At the front of a hand-turned indexer, a fixed ring must close the opening of the brake room (a 300 mm bore, crossed by a room 100 mm wide and 358 mm long for the shoes' ends, towards 60 and 240 degrees), give the spindle seal a face to run on, and carry the mark, at the top (90 degrees), for a 360-line scale on the spindle's 381 mm flange. Measured forward from the housing's front face, the flange rim turns at 12 mm, with a recess 322 mm across that reaches to 15 mm; a V-ring on the 250 mm brake drum, 263 mm outside, needs its lip face at 7 mm; and two loose brake shoes, which must not come forward, end 7.5 mm behind the housing's face in a 300 mm bore. The housing offers six M8 threads on a 340 mm circle, at 15, 105, 150, 195, 285 and 330 degrees; the ring bears no working load, but has flood coolant outside and grease inside; 150 a year.

This ring seals, retains and marks, but carries no load, so I turn it from C45 plate. At 150 a year that saves a pattern.

The spigot is 0.05 mm under the 300 mm bore and centres the ring. It reaches 7.2 mm in and leaves 0.3 mm before the shoes, which can swing but not come forward. The 252 mm bore clears the drum by 1 mm all round.

The seal runs on a sunk face between 252 and 270 mm diameter. Outside it a dam rises into the flange's recess with 1 mm of room on top and at the side, so coolant has to climb over it to reach the seal. Jointing compound closes the joint with the housing.

The flange turns only 0.5 mm above the rim, so the screw heads are sunk flush. At 392 mm the rim covers the whole opening and stands 5.5 mm outside the flange. The zero mark crosses that step, right beside the scale.

CAD program (CadQuery, mm):

```python
"""Front ring. z points forward; z = 0 is at the flange's rim, 12 mm in front of the housing's front face."""

from math import cos, radians, sin
import cadquery as cq

FIT = 0.05
M8_SINK = 8.5
M8_SINK_D = 14
BRAKE_ROOM_D = 300
V_RING_W = 8
RING_D, RING_T, RING_BORE, RING_SPIGOT, RING_CIRCLE = 392, 12, 252, 7.2, 340
RING_GAP, SEAL_ROOM_D, DAM_D, DAM_H, DAM_GAP = 0.5, 270, 320, 2, 1  # a dam reaches into the flange and keeps coolant off the seal
FRONT_SEAL_Z = DAM_H + DAM_GAP
TICK_D, TICK_DEPTH, TICK_L = 1.5, 0.15, 7  # round-bottomed lines
MARK_ANGLE = 90  # at the top
WORKS_ANGLE = -30  # the first screw; the ends of the brake shoes lie square to this, at 60 and 240 degrees


def polar(r, angle, z=0):
    return cq.Vector(r * cos(radians(angle)), r * sin(radians(angle)), z)


RING_SCREWS = [polar(RING_CIRCLE / 2, WORKS_ANGLE + 45 * k) for k in range(8) if k % 4 != 2]  # none over the shoes' ends


def ring_section():
    """The front ring: the seal's face, the dam, the rim, and a spigot that keeps the brake shoes down."""
    rim, spigot, lip = RING_D / 2, (BRAKE_ROOM_D - FIT) / 2, FRONT_SEAL_Z - V_RING_W
    return [(RING_BORE / 2, lip), (SEAL_ROOM_D / 2, lip), (SEAL_ROOM_D / 2, DAM_H), (DAM_D / 2, DAM_H), (DAM_D / 2, -RING_GAP),
            (rim - 1, -RING_GAP), (rim, -1 - RING_GAP), (rim, -RING_T), (spigot, -RING_T), (spigot, -RING_T - RING_SPIGOT),
            (RING_BORE / 2, -RING_T - RING_SPIGOT)]


def tick(d, angle):
    """The axis of a line that is engraved on a rim of that diameter."""
    return polar((d + TICK_D) / 2 - TICK_DEPTH, angle)


ring = (
    cq.Workplane("XZ")
    .polyline(ring_section())
    .close()
    .revolve(360, (0, 0, 0), (0, 1, 0))
    .copyWorkplane(cq.Workplane("XY"))
    .pushPoints(RING_SCREWS)
    .cboreHole(9, M8_SINK_D, M8_SINK)
)

# the mark that the scale is read against runs over the rim and in to the flange
rim_line = cq.Workplane("XY", origin=tick(RING_D, MARK_ANGLE)).circle(TICK_D / 2).extrude(-TICK_L)
face_line = (
    cq.Workplane(cq.Plane(
        origin=polar(RING_D / 2, MARK_ANGLE, TICK_D / 2 - TICK_DEPTH - RING_GAP),
        xDir=(0, 0, 1),
        normal=polar(1, MARK_ANGLE),
    ))
    .circle(TICK_D / 2)
    .extrude(-TICK_L)
)

result = ring.cut(rim_line).cut(face_line)
```
